- Joins an M6 × 1 threaded bar to a ball bearing, so that the bearing carries the bar's thrust in both directions.
- Datum: the bearing's rear face, on the bar's axis.
- Bearing: bore 8 mm, width 5 mm; the inner ring is 10.6 mm across outside.
- An M6 nut on the bar tightens against the bearing's front face.
- Behind the bearing the housing has a bore of 14 mm.
- Thrust: 82 N. Speed: up to 900 rpm.
- The bar must run true in the bearing.
- It must be possible to hold the piece while the nut is tightened.
- 60 a year.

A threaded bar cannot sit in a bearing directly, because its crests are neither round enough nor the right size. This sleeve runs on the bar and gives the bearing a proper 8 mm seat.

The seat is 4.8 mm long, 0.2 mm shorter than the bearing. The nut therefore presses on the inner ring and clamps it against the head, instead of bottoming on the sleeve. The head is 10.4 mm across, just under the ring's 10.6 mm, so it never rubs the outer ring, and it turns freely in the 14 mm bore.

The head is 8 mm long, which makes 12.8 mm of thread in all and steadies the bar. Two flats, 9 mm apart, take a spanner on its rear 5 mm.

Only 1 mm of wall remains between thread and seat, so I want a metal that cuts cleanly: brass C360. Seat and thread are turned and tapped in one chucking, so they run true to each other; the flats are milled.

The model, in CadQuery:

```python
"""Mandrel. Runs on the lead screw; a nut locks it there and clamps the bearing's inner ring against its head."""

import cadquery as cq

LEAD_IN = 0.4
SCREW_D = 6
BEARING_BORE = 8
MANDREL_D, MANDREL_HEAD, MANDREL_SEAT, MANDREL_AF, MANDREL_FLAT = 10.4, 8, 4.8, 9, 5


flats = (
    cq.Workplane("XY", origin=(0, 0, -MANDREL_HEAD))
    .rarray(1, MANDREL_AF + MANDREL_D, 1, 2)
    .rect(2 * MANDREL_D, MANDREL_D)
    .extrude(MANDREL_FLAT)
)

mandrel = (
    cq.Workplane("XY")
    .circle(MANDREL_D / 2)
    .extrude(-MANDREL_HEAD)
    .faces("<Z")
    .chamfer(LEAD_IN)
    .faces(">Z")
    .workplane()
    .circle(BEARING_BORE / 2)
    .extrude(MANDREL_SEAT)
    .faces(">Z")
    .chamfer(LEAD_IN)
    .cut(flats)
    .faces(">Z")
    .workplane()
    .hole(SCREW_D)
)

result = mandrel
```
